A 28 mm loudspeaker lies face down in a ring inside a toy's back and must be held there without rattling. Its 14 mm magnet ends 5 mm above the seat; two screw bosses stand 19.6 mm each side of the speaker's centre, their tops 6.9 mm above the seat, with pilots for 2.2 mm screws. A foam disc, 12 mm across and 3 thick when free, goes between magnet and clamp in the 1.9 mm that remain and pushes back with up to 5 N at the centre; the toy is used indoors, and the production is 100,000 a year.

A bar from boss to boss is the least material that does this. I make it 7 mm wide and 1.8 thick, in moulded ABS, with a 12 mm round in the middle that backs the whole foam disc and 2.5 mm holes for the screws.

Stiffness matters more than strength. Under 5 N over a span of 39.2 mm the plain bar would sag about 0.8 mm, most of the foam's 1.1 mm squeeze, and the speaker could start to buzz. A rib along the top, 2 mm high and 1.2 wide, more than triples the section's stiffness and brings the sag to about 0.25 mm. It stops short of the screw heads.

The underside is flat, so it seats on both bosses and the foam alone sets the pressure. The rib has a degree of draft, and the part leaves a plain two-part mould.

CAD program (CadQuery, mm):

```python
"""Speaker clamp. A bar over the magnet, with a stiffening rib; z = 0 bears on the foam pad."""

import math

import cadquery as cq

SMALL_CLEAR = 2.5
CLAMP_X = 19.6
CLAMP_THICK = 1.8


def rib(x0, x1, y0, y1, tip, root, lean):
    """A rib of these sizes at its tip, and wider toward its root."""
    height = tip - root
    spread = 2 * height * math.tan(math.radians(lean))
    return (
        cq.Workplane("XY", origin=((x0 + x1) / 2, (y0 + y1) / 2, root))
        .rect(x1 - x0 + spread, y1 - y0 + spread)
        .extrude(height, taper=lean)
    )


clamp = (
    cq.Workplane("XY")
    .slot2D(2 * CLAMP_X + 7, 7)
    .extrude(CLAMP_THICK)
    .union(cq.Workplane("XY").circle(6).extrude(CLAMP_THICK))
    .faces(">Z")
    .workplane(origin=(0, 0, 0))
    .pushPoints([(CLAMP_X, 0), (-CLAMP_X, 0)])
    .hole(SMALL_CLEAR)
    .union(rib(3.5 - CLAMP_X, CLAMP_X - 3.5, -0.6, 0.6, CLAMP_THICK + 2, CLAMP_THICK, lean=1))
)

result = clamp
```
